A survey drone's control antenna is an upright rod, 8 mm across and 52 mm long. It passes through a 10 mm hole in the top of the fuselage, and its upper end must be held about 22 mm above the skin. Design the housing that holds and covers it. The skin is 1 mm thick and gently curved. It has two 3.4 mm holes, 21.5 mm ahead of the antenna's axis and 21.5 mm behind it, reached from inside. A hatch opening begins 36 mm ahead of the axis. Radio waves at 2.4 GHz must pass. The housing meets rain, sun and a 25 m/s airstream, which loads it with less than 1 N. 120 are needed a year.

The airstream asks for almost no strength, so the radio decides the material: it must not conduct. I print the housing in PA12 with a 1.6 mm wall, and paint it grey against the sun, with a paint that holds no metal. At 120 a year a mould for this shape, with its inside bosses and curved foot, isn't worth buying.

The plan is 46 x 52 mm with 9 mm corners, which leaves about 10 mm to the hatch opening. The sides rise straight, then draw in over the top 14 mm, and the upper edge is rounded. A rib runs up the back.

Inside, a short tube with an 8.25 mm bore takes the antenna's end for bonding. Two 7.5 mm bosses stand over the skin's holes, with 2.3 mm pilots for tapping screws from below, so no screw head shows outside. The underside is cut to the fuselage's own curve with a 0.12 mm gap, so the rim sits down all round. Left dry, that gap would let rain creep under the rim and drip through the 10 mm hole into the fuselage. So the rim, with the rib's foot, is set in a thin unbroken bead of neutral-cure silicone when the housing is screwed down. I choose an alkoxy grade, since other kinds can craze the polycarbonate skin. The bead goes on after painting, and is cut with a thin blade if the housing has to come off.

CAD program (CadQuery, mm):

```python
"""Radome, drawn where it stands on the aircraft: x runs to the left, y aft and z up.

The antenna's axis is at x = -30, y = 4, and the skin's outside there at z = 533.7.
"""

import math
import cadquery as cq

SIDES = (1, -1)
SEAM = 0.08  # half the glue line between two shell halves
BOND = 0.12  # gap between the housing's underside and the skin, filled with silicone under the rim
LEAN = 0.025  # draft at a shell's rim
HULL = [  # y, half width, keel, crown, fullness below and above
    (-612, 11, 349, 371, 2.0, 2.0),
    (-595, 23, 336, 387, 2.0, 2.0),
    (-560, 40, 315, 413, 2.1, 2.0),
    (-480, 73, 279, 460, 2.3, 2.2),
    (-380, 102, 251, 498, 2.5, 2.4),
    (-260, 124, 229, 524, 2.6, 2.6),
    (-130, 134, 215, 535, 2.7, 2.8),
    (0, 136, 210, 535, 2.7, 3.0),
    (150, 132, 215, 526, 2.7, 3.2),
    (300, 119, 231, 507, 2.7, 3.5),
    (450, 98, 253, 479, 2.6, 3.7),
    (600, 76, 273, 446, 2.5, 3.4),
    (742, 56, 288, 406, 2.2, 2.4),
]
RADOME_AT, RADOME, RADOME_TOP = (-30, 4), (46, 52), 558
ANTENNA_SCREWS = 21.5
DIPOLE = (8, 52)


def sin(degrees):
    return math.sin(math.radians(degrees))


def cos(degrees):
    return math.cos(math.radians(degrees))


def steps(a, b, count):
    return [a + (b - a) * k / count for k in range(count + 1)]


def root(f, low, high):
    """Where f changes its sign between low and high."""
    rising = f(high) > f(low)
    for _ in range(40):
        middle = (low + high) / 2
        low, high = (low, middle) if (f(middle) > 0) == rising else (middle, high)
    return middle


def fair(rows):
    """A fair curve through rows that never overshoots them, as a function of their first column."""
    gaps = [b[0] - a[0] for a, b in zip(rows, rows[1:])]
    rates = [[(v - u) / h for u, v in zip(a[1:], b[1:])] for a, b, h in zip(rows, rows[1:], gaps)]
    inner = [[3 * (g + h) / ((2 * h + g) / p + (h + 2 * g) / q) if p * q > 0 else 0 for p, q in zip(a, b)] for a, b, g, h in zip(rates, rates[1:], gaps, gaps[1:])]
    slopes = [[1.5 * r - 0.5 * s for r, s in zip(rates[0], inner[0])], *inner, [1.5 * r - 0.5 * s for r, s in zip(rates[-1], inner[-1])]]

    def at(x):
        for end in (0, -1):
            if (x - rows[end][0]) * (1 if end else -1) >= 0:
                return [v + s * (x - rows[end][0]) for v, s in zip(rows[end][1:], slopes[end])]
        k = max(i for i, row in enumerate(rows) if row[0] <= x)
        return [blend((x - rows[k][0]) / gaps[k], a, b, p * gaps[k], q * gaps[k]) for a, b, p, q in zip(rows[k][1:], rows[k + 1][1:], slopes[k], slopes[k + 1])]
    return at


def blend(t, a, b, leaving=0.0, arriving=0.0):
    return (1 + 2 * t) * (1 - t) ** 2 * a + t * (1 - t) ** 2 * leaving + t * t * (3 - 2 * t) * b + t * t * (t - 1) * arriving


def inset(curve, x, wall, ways):
    """A row's sizes, each moved its way by a wall that is measured square to the surface."""
    return [v + way * wall * math.hypot(1, b - a) for v, a, b, way in zip(curve(x), curve(x - 0.5), curve(x + 0.5), ways)]


def oval(angle, start, end, high, full_start, full_end):
    """A point (across, up) of half a full oval: angle -90 at start, 0 at its crest, 90 at end."""
    n = full_start + (full_end - full_start) * (1 + sin(angle)) / 2
    r = (abs(cos(angle)) ** n + abs(sin(angle)) ** n) ** (-1 / n)
    up = (high - SEAM) * r * cos(angle)
    return (start + end) / 2 + ((end - start) / 2 - LEAN * up) * r * sin(angle), SEAM + up


def spline(points):
    return cq.Edge.makeSpline([cq.Vector(*p) for p in points], parameters=list(range(len(points))))


hull_row = fair(HULL)


def hull_point(y, angle, wall=0.0):
    """(x, z) on the fuselage's left side; angle -90 is the keel and 90 the crown."""
    half, keel, crown, below, above = inset(hull_row, y, wall, (-1, 1, -1, 0, 0))
    return oval(angle, keel, crown, half, below, above)[::-1]


def hull_z(x, y):
    """Height of the fuselage's top."""
    return hull_point(y, root(lambda a: hull_point(y, a)[0] - max(abs(x), SEAM), 0, 90))[1]


def on_hull(x, y):
    """A plane on the fuselage's top, z outward."""
    slope_x, slope_y = ((hull_z(x + dx, y + dy) - hull_z(x - dx, y - dy)) / 4 for dx, dy in ((2, 0), (0, 2)))
    return cq.Plane(origin=(x, y, hull_z(x, y)), normal=(-slope_x, -slope_y, 1))


def hull_patch(start, end, level, wall=0.0):
    """The fuselage's top above a level, across both halves."""
    wires = []
    for y in steps(start, end, 12):
        first = root(lambda a: hull_point(y, a, wall)[1] - level, -90, 90)
        left = [hull_point(y, a, wall) for a in steps(first, 90, 10)]
        points = [(x, y, z) for x, z in left[:-1]] + [(0, y, left[-1][1])] + [(-x, y, z) for x, z in left[-2::-1]]
        closing = cq.Edge.makeLine(cq.Vector(*points[-1]), cq.Vector(*points[0]))
        wires.append(cq.Wire.assembleEdges([spline(points), closing]))
    return cq.Solid.makeLoft(wires)


def rod(d, start, end, plane):
    """A cylinder from start to end along the plane's normal."""
    return cq.Workplane(plane).workplane(offset=start).circle(d / 2).extrude(end - start)


(x, y), (width, length) = RADOME_AT, RADOME


def housing(wall=0.0):
    """The housing's outside; with a wall, the room in it."""
    sections = []
    for z, less in ((520 - wall, 0), (RADOME_TOP - 14, 0), (RADOME_TOP - wall, 9)):
        section = (
            cq.Sketch()
            .rect(width - less - 2 * wall, length - 1.5 * less - 2 * wall)
            .vertices()
            .fillet(9 - wall)
            .reset()
        )
        sections.append(section.moved(cq.Location((x, y + less / 4, z))))
    return cq.Workplane().placeSketch(*sections).loft(ruled=True)


# the rib up its back
rib = (
    cq.Workplane(origin=(x + 13, y + length / 2 - 3, 525))
    .circle(4)
    .extrude(RADOME_TOP - 522)
    .faces("<Z or >Z")
    .edges()
    .chamfer(0.8)
)

axis = cq.Plane(origin=(x, y, 0))
radome = (
    housing()
    .faces(">Z")
    .edges()
    .fillet(2)
    .union(rib)
    .cut(housing(1.6))
    .union(rod(DIPOLE[0] + 3, RADOME_TOP - 11, RADOME_TOP - 1, axis))
    .cut(rod(DIPOLE[0] + 0.25, RADOME_TOP - 11, RADOME_TOP - 1.6, axis))
)

# Screw bosses, and the underside that follows the fuselage
for s in SIDES:
    place = on_hull(x, y + s * ANTENNA_SCREWS)
    radome = radome.union(rod(7.5, -3, 11, place)).cut(rod(2.3, -4, 9.5, place))
radome = radome.cut(cq.Workplane(obj=hull_patch(y - 50, y + 50, 480, -BOND)))

result = radome
```
